- Front or rear wall of a fruit crusher's lift-off hopper, which also closes one end of the crushing chamber.
- Datum: middle of the chamber, level with the frame's top. The inner face is 59 mm out up to a height of 37 mm, then slopes to 147 mm out at 208 mm.
- The sloping side walls, 1 mm stainless, meet it at half widths of 77 mm (height 37) and 177 mm (height 208), and are welded to it.
- Two shafts run through it at ±27.5 mm, 13 mm high, with 24 mm rings round them. The hopper must lift straight off over them.
- A wooden handle lies across the rim at the middle. One 3.5 mm screw enters it from below, 153 mm out.
- The chamber end should reach 12 mm below the datum.
- Load: 150 N from a hand on the handle.
- Fruit acid, hosing, bare hands on the rim. 4,000 a year.

I make the wall and the chamber end from one piece of 1 mm stainless 304, so there is no seam where the slope turns vertical. It is laser cut and folded on a press brake, which needs no special tool.

A 10 mm lap along each sloping edge, folded by about 77°, lies against the side wall and takes five spot welds. The rim is folded back into a 10 mm hem, so hands rest on a rounded edge. But the hem stops 3 mm short of each corner and leaves the cut edge bare there, where a raw edge could cut a hand. So I have the flat blank brushed on both faces before it is folded, which rounds its cut edges by about 0.3 mm, those at the ends of the corner folds too. The model shows the rounding on the 3 mm of bare rim at each corner, and draws the other cut edges plain. The hem stays open, because a tight fold could crack.

In the middle the hem is interrupted by an 11 mm wide ear, bent level, with a 4 mm hole for the handle's screw.

The lower skirt drops to 12 mm below the frame's top. Its two slots are 28 mm wide and open at the bottom, so the hopper lifts over the shafts. Their round tops leave 2 mm about the 24 mm rings, which holds back most of the pulp.

The part in CadQuery (millimetres):

```python
"""End wall, drawn with its slope lying flat.

The origin is on the inner face at mid width, where the slope turns vertical: 59 mm out and 37 mm above
the brief's datum. Y runs up the slope, and Z points out of the hopper.
"""

from math import acos, atan, copysign, cos, degrees, hypot, radians, sin, tan
import cadquery as cq

CENTRES = 55
AXIS_H = 13
COLLAR_D = 24
SHEET, LAP, HEM, CORNER_GAP, RELIEF = 1, 10, 10, 3, 1.5  # hems stay open so that they don't crack
THROAT_X, THROAT_Y, THROAT_Z = 77, 59, 37
MOUTH_X, MOUTH_Y, MOUTH_Z = 177, 147, 208
END_LEAN = atan((MOUTH_Y - THROAT_Y) / (MOUTH_Z - THROAT_Z))
SIDE_LEAN = atan((MOUTH_X - THROAT_X) / (MOUTH_Z - THROAT_Z))
SPOT_D = 5.5
SPOT_DEPTH = 0.2
SPIGOT, SHAFT_SLOT = 12, COLLAR_D + 4  # the chamber end reaches below the frame's top, and straddles the rings round the shafts
EAR_W = 11
EAR_L = 5
EAR_HOLE = 4
EDGE_R = 0.3  # the flat blank is brushed; drawn only where the rim has no hem


def bend(a, b, angle, t=SHEET):
    """Gives a bend of radius t at the base panel's edge a-b (metal on the left, + folds up), and the flange's plane."""
    dx, dy = a[0] - b[0], a[1] - b[1]
    origin = ((a[0] + b[0]) / 2, (a[1] + b[1]) / 2, 0)
    height = 2 * t if angle > 0 else -t
    solid = (
        cq.Workplane(cq.Plane(origin=origin, xDir=(dx, dy, 0), normal=(dy, -dx, 0)))
        .moveTo(0, t / 2)
        .rect(hypot(dx, dy), t)
        .revolve(abs(angle), (0, height), (copysign(1, angle), height))
    )
    edge = cq.Plane(origin=origin, xDir=(dx, dy, 0), normal=(0, 0, 1))
    flange = (
        edge.location
        * cq.Location((0, 0, height))
        * cq.Location((0, 0, 0), (1, 0, 0), angle)
        * cq.Location((0, 0, -height))
    )
    return solid, cq.Plane(flange)


def setback(angle, t=SHEET):
    return 2 * t * tan(angle / 2)


def tab(flange, width, length, left, right, t=SHEET):
    """A flange that narrows outwards, with the given angles at its ends."""
    return (
        cq.Workplane(flange)
        .polyline([
            (-width / 2, 0),
            (width / 2, 0),
            (width / 2 - length / tan(radians(right)), length),
            (-width / 2 + length / tan(radians(left)), length),
        ])
        .close()
        .extrude(t)
    )


def spot_welds(flange, count, span, t=SHEET):
    """A row of electrode dents along a lap, to be cut."""
    return (
        cq.Workplane(flange)
        .workplane(offset=t)
        .center(0, LAP / 2)
        .rarray(span / (count - 1), 1, count, 1)
        .circle(SPOT_D / 2)
        .extrude(-SPOT_DEPTH)
    )


def wall_edge(throat, mouth, lean, start):
    """Lower and upper end of a hopper wall's right edge, from the middle of the throat."""
    slant = (MOUTH_Z - THROAT_Z) / cos(lean)
    return [(throat + (mouth - throat) * y / slant, y) for y in (start, slant - 2 * SHEET)]


corner = acos(sin(END_LEAN) * sin(SIDE_LEAN))
(x0, y0), (x1, y1) = wall_edge(THROAT_X, MOUTH_X, END_LEAN, setback(END_LEAN))
seam, skirt = hypot(x1 - x0, y1 - y0), THROAT_Z + SPIGOT - y0
x0, x1 = (x - SHEET * tan(corner / 2) * seam / (y1 - y0) for x in (x0, x1))
hem = x1 - CORNER_GAP, EAR_W / 2 + RELIEF

wall = cq.Workplane("XY").polyline([(-x0, y0), (x0, y0), (x1, y1), (-x1, y1)]).close().extrude(SHEET)
wall = wall.faces(">Y").edges("|X").fillet(EDGE_R)  # hands meet this edge beside the corners
# between the corners the edge stays square, to carry the hems and the ear
wall = wall.union(cq.Workplane("XY").center(0, y1 - SHEET / 2).rect(2 * hem[0], SHEET).extrude(SHEET))

for a, b, ends in (((x0, y0), (x1, y1), (35, 50)), ((-x1, y1), (-x0, y0), (50, 35))):
    fold, lap = bend(a, b, -degrees(corner))
    wall = wall.union(fold).union(tab(lap, seam, LAP, *ends))
    wall = wall.cut(spot_welds(lap, 5, seam - 3 * LAP))

for side in (1, -1):
    fold, flange = bend(*[(side * x, y1) for x in hem][::side], 180)
    wall = wall.union(fold).union(tab(flange, hem[0] - hem[1], HEM, *(90, 60)[::side]))

fold, flange = bend((EAR_W / 2, y1), (-EAR_W / 2, y1), 90 - degrees(END_LEAN))
ear = (
    cq.Workplane(flange)
    .moveTo(-EAR_W / 2, 0)
    .lineTo(EAR_W / 2, 0)
    .lineTo(EAR_W / 2, EAR_L)
    .threePointArc((0, EAR_L + EAR_W / 2), (-EAR_W / 2, EAR_L))
    .close()
    .moveTo(0, EAR_L)
    .circle(EAR_HOLE / 2)
    .extrude(SHEET)
)
wall = wall.union(fold).union(ear)

fold, flange = bend((-x0, y0), (x0, y0), degrees(END_LEAN))  # end of the crushing chamber
chamber_end = (
    cq.Workplane(flange)
    .center(0, skirt / 2)
    .rect(2 * x0, skirt)
    .extrude(SHEET)
    .center(0, skirt / 2)
    .rarray(CENTRES, 1, 2, 1)
    .slot2D(2 * (AXIS_H + SPIGOT) + SHAFT_SLOT, SHAFT_SLOT, 90)
    .cutBlind(SHEET)
)
wall = wall.union(fold).union(chamber_end)

result = wall
```
